Two ball bearings, 12 x 28 x 8 mm, carry a countershaft in a robot's drive and need their outer rings held apart. They sit in a 28 mm bore, 36 deep: measured from its floor, one fills 0 to 8 and the other 28 to 36, where a screwed-on plate closes the bore. A 16 mm spacer of the same length turns with the shaft between the inner rings, the two lengths have to agree so that the balls aren't loaded sideways, and 300 sets are built a year.

The bearings leave exactly 20 mm between them, so length is the dimension that matters. I hold it to ±0.03 mm, and the inner spacer gets the same tolerance.

A plain ring does the job. Outside it is 27.9 mm, 0.1 under the bore, so it slides in without jamming and the bearings do the centring. Inside it is 24 mm. That keeps it on the outer rings only and leaves 4 mm all round the turning spacer. With 0.3 mm broken edges, each face still bears on a band 1.35 mm wide.

It carries only light clamping, so strength doesn't choose the material. Free-cutting steel turns cleanly to length from bar, and both ends are faced. Blackening protects it enough inside a closed bore.

The model, in build123d:

```python
"""X outer spacer."""

from build123d import *

B6001 = (12, 28, 8)
STAND_SEAT = 36
STAND_LIP = 24


def outline(corners, plane=Plane.XY, inset=0):
    """A sketch through corners (u, v) or (u, v, radius)."""
    with BuildSketch(plane) as sketch:
        Polygon(*[c[:2] for c in corners], align=None)
        for u, v, r in (c for c in corners if len(c) > 2 and c[2]):
            fillet(sketch.vertices().sort_by_distance((u, v, 0))[0], r)
        if inset:
            offset(amount=-inset)
    return sketch.sketch


def half_section(outside, inside=()):
    """The sketch of a turned piece from its outside and its bore, each (diameter, z) with z rising."""
    inside = list(inside) or [(0, outside[0][1]), (0, outside[-1][1])]
    points = [(d / 2, z) for d, z in [*outside, *inside[::-1]]]
    return outline([p for k, p in enumerate(points) if p != points[k - 1]], Plane.XZ)


def tube(outer, bore, length, edge=0.3):
    """Outside and bore of a ring with broken edges."""
    return ([(outer - 2 * edge, 0), (outer, edge), (outer, length - edge), (outer - 2 * edge, length)],
            [(bore + 2 * edge, 0), (bore, edge), (bore, length - edge), (bore + 2 * edge, length)])


X_SPACER_L = STAND_SEAT - 2 * B6001[2]
X_OUTER_SPACER = tube(B6001[1] - 0.1, STAND_LIP, X_SPACER_L)
profile = X_OUTER_SPACER

with BuildPart() as piece:
    revolve(half_section(*profile), Axis.Z)

result = piece.part
```
